Each wheel of a small tracked robot turns on a short axle held at one side only. Distances below run outward from the robot's middle plane.

- Inner bearing: a 3.4 mm bore from 18.2 to 23.6 mm. Outer bearing: a 4.2 mm hole from 36.2 to 42.5 mm. The axle is pushed in through that hole.
- A soft push-on bush with a square bore, 3.0 mm across, sits at 31 to 36 mm. Another sits at 57.3 to 62.3 mm.
- A gear with a bore 4.1 mm over its flats sits at 42.7 to 48.3 mm and must be centred.
- The wheel sits at 48.3 to 57.3 mm. Its square bore is 3.42 mm across and slides on.
- Load: 14 N across the axle at 52.8 mm, at up to 185 rpm. Gear and wheel are joined directly, so no torque passes.
- Free room from 17.8 to 64.4 mm.
- Dry running, 8,000 a year.

The neighbours want two shapes on one stick: round where it runs, square where bushes and wheel sit. Moulding gives both without machining, and acetal runs dry in plastic holes.

From the inside there is a 3.2 mm round tail, a 3.3 mm square for the inner bush, a 4 mm journal through bearing and gear, and the square again for wheel and outer bush. With 0.85 mm corner radii the square measures 3.96 mm across its corners, so it passes the 4.2 mm hole. The axle ends 0.9 mm beyond the outer bush.

Bending is worst in the square just inside the journal. There 14 N × 13.45 mm, reduced by 15.1 / 18.45 toward the inner bearing, is 154 N mm. Over 4.3 mm³ that is 36 MPa, against a yield near 65 MPa.

The axle lies in the mould's parting face, so the journals need no draft and stay cylindrical. It is gated at its tail.

CAD program (FreeCAD, mm):

```python
"""Axle. z is the distance from the robot's middle: a tail in the inner bearing, a square for the inner bush, the journal in outer bearing and gear, and the outer square."""

import math

import FreeCAD as App
import Part
from FreeCAD import Vector

LEAD_IN = 0.3
PITCH = 6.3
BRICK = 6.3  # thickness of the bar that has the outer bearing as its end hole
EDGE = 4.7  # outer holes to the edge
HOLES = 11
REACH = (HOLES - 1) / 2 * PITCH  # middle hole to end hole
BEAM_END = REACH + EDGE
SPROCKET_WIDTH = 9
AXLE_FLATS, AXLE_CORNER = 3.3, 0.85  # its square lengths, under wheel and bushes
AXLE_JOURNAL = 4
AXLE_TAIL = 3.2
BUSH = (8.8, 5)
AXLE_GEAR_HUB = 5.6
END_FLOAT = 0.2
AXLE_STUB = 0.9  # beyond the outer bush
CASE_DEPTH = 16.6
CASE_WALL = 1.4
LID_FACE = CASE_DEPTH + CASE_WALL
WING_BEARING = (6.4, 4)
HUB_Y = BEAM_END + BRICK + END_FLOAT
TRACK_Y = HUB_Y + AXLE_GEAR_HUB + SPROCKET_WIDTH / 2
AXLE_END = TRACK_Y + SPROCKET_WIDTH / 2 + BUSH[1] + AXLE_STUB


def axle_section():
    """A square with round corners, which passes through the outer bearing's hole."""
    half = AXLE_FLATS / 2
    centre = half - AXLE_CORNER
    middle = centre + AXLE_CORNER * math.sqrt(0.5)
    flat = Part.makeLine(Vector(half, -centre, 0), Vector(half, centre, 0))
    corner = Part.Arc(Vector(half, centre, 0), Vector(middle, middle, 0), Vector(centre, half, 0)).toShape()
    edges = []
    for angle in (0, 90, 180, 270):
        edges += [e.rotated(Vector(0, 0, 0), Vector(0, 0, 1), angle) for e in (flat, corner)]
    return Part.Face(Part.Wire(edges))


section, tail, journal = axle_section(), BEAM_END - LID_FACE + LEAD_IN, BEAM_END - END_FLOAT
inner, outer = BEAM_END - CASE_DEPTH + WING_BEARING[1] + 2 * END_FLOAT, HUB_Y + AXLE_GEAR_HUB

part = section.translated(Vector(0, 0, inner)).extrude(Vector(0, 0, AXLE_END - inner))
part = part.fuse(Part.makeCylinder(AXLE_TAIL / 2, inner - tail, Vector(0, 0, tail))).removeSplitter()
ends = [e for e in part.Edges if min(abs(e.CenterOfMass.z - z) for z in (tail, AXLE_END)) < 0.01]
part = part.makeChamfer(LEAD_IN, ends)
part = part.fuse(Part.makeCylinder(AXLE_JOURNAL / 2, outer - journal, Vector(0, 0, journal))).removeSplitter()

result = part
Part.show(result)
```
